Inside a robot cell, leads and hoses up to 12 mm thick run across the rear wall from side to side and need a cover. They lie up to two deep in a band 240 high. The wall behind is flat 2 mm sheet, 946 wide between its folded sides. It has four clearance holes for M5 screws; from the middle of the band they lie 420 to each side and 141 up and down, and nuts can be reached from behind the wall. Lines enter at one end and leave at the other. A robot arm swings in front, so the cover may stand out 40 mm at most. It gets oil mist and the odd knock, and it comes off whenever a line is added. 20 a year.

A hat section does this in one piece: the wall forms the back of the duct, and two lips take the screws. The crown is 250 wide and 30 high outside, which leaves 246 x 28 inside for the 240 band and two layers of 12 mm lines. It stands out 30 of the 40 allowed.

The lips are 26 wide and 920 long, which is 40 past the screws at each end and leaves 13 mm to each folded side of the wall. That is too little for the lines to come out of the open ends. A 12 mm hose needs a bend radius of about 50, so two layers that turn forward along the folded side take 50 + 12 + 6 = 68, and a crown as long as the lips would be 55 short. So the crown and both upright sides are cut back 60 at each end, which gives 73, and their ends are deburred. The cut goes 1 mm past the bends, so the lips run on flat and 23 wide. That puts the holes, at 141 from the middle, 10 mm from the outer edge and 13 from the inner one, and an M5 button head lies clear of any bend.

It is 2 mm DC01, laser-cut with its four 5.5 mm holes and the notch at each end, bent four times and powder-coated. The two upright sides keep the long crown straight. With four screws out, the whole cover lifts off and no line has to be pulled out.

The part in FreeCAD (millimetres):

```python
"""Rear duct. The origin is the middle of the band on the wall's face: x runs along the wall, y is up, and z points out of the wall."""

import math
import FreeCAD as App
import Part
from FreeCAD import Vector

WALL_T = 2
DUCT_H = 250
DUCT_DEEP = 30
DUCT_L = 920
DUCT_LIP = 26
DUCT_BACK = 60  # the crown and the upright sides end so far inside the lips' ends, for the lines to turn forward
CLEAR = {3: 3.4, 4: 4.5, 5: 5.5, 6: 6.6, 8: 9, 10: 11, 16: 17.5}
X = Vector(1, 0, 0)


def grid(across, up, columns=2, rows=2):
    return [Vector((i - (columns - 1) / 2) * across, (j - (rows - 1) / 2) * up, 0) for j in range(rows) for i in range(columns)]


def bolt_holes(places, screw, grip):
    """Clearance holes under screws, from places up through the grip."""
    return [Part.makeCylinder(CLEAR[screw] / 2, grip, place) for place in places]


def rounded(corners):
    """The face inside square corners, each given as (point, radius)."""
    bends = []
    for (a, _), (b, r), (c, _) in zip(corners[-1:] + corners, corners, corners[1:] + corners[:1]):
        back, on = (a - b).normalize(), (c - b).normalize()
        middle = b + (back + on) * (r * (1 - math.sqrt(0.5)))
        bends.append((b + back * r, middle, b + on * r, r))
    edges = []
    for (start, middle, end, r), following in zip(bends, bends[1:] + bends[:1]):
        if r:
            edges.append(Part.Arc(start, middle, end).toShape())
        edges.append(Part.LineSegment(end, following[0]).toShape())
    return Part.Face(Part.Wire(edges))


def folded(points, thickness, tight=1):
    """The section across x of a sheet with square bends, on the left of the line through points; the inside radius is tight thicknesses."""
    ways = [(b - a).normalize() for a, b in zip(points, points[1:])]
    sides = [X.cross(way) for way in ways]
    mitres = [sides[0], *(a + b for a, b in zip(sides, sides[1:])), sides[-1]]
    other = [p + m * thickness for p, m in zip(points, mitres)]
    inside, outside = tight * thickness, (tight + 1) * thickness
    left = [a.cross(b).x > 0 for a, b in zip(ways, ways[1:])]
    radii = [0, *(outside if turn else inside for turn in left), 0]
    other_radii = [0, *(inside if turn else outside for turn in left), 0]
    return rounded(list(zip(points, radii)) + list(zip(other, other_radii))[::-1])


wide = DUCT_H
high = DUCT_DEEP
lip = DUCT_LIP
thickness = WALL_T
length = DUCT_L
holes = bolt_holes(grid(DUCT_L - 80, DUCT_H + DUCT_LIP + 6), 5, WALL_T)

half = wide / 2
line = [(-half - lip, 0), (thickness - half, 0), (thickness - half, high - thickness), (half - thickness, high - thickness), (half - thickness, 0), (half + lip, 0)]
channel = folded([Vector(-length / 2, y, z) for y, z in line], thickness).extrude(X * length)

# goes 1 past the bends, so that the lips stay flat
gap = wide + 3 * thickness
ends = [Part.makeBox(2 * DUCT_BACK, gap, 3 * high, Vector(x - DUCT_BACK, -gap / 2, -1.5 * high)) for x in (-length / 2, length / 2)]
for tool in ends + holes:
    channel = channel.cut(tool)

result = channel.removeSplitter()
Part.show(result)
```
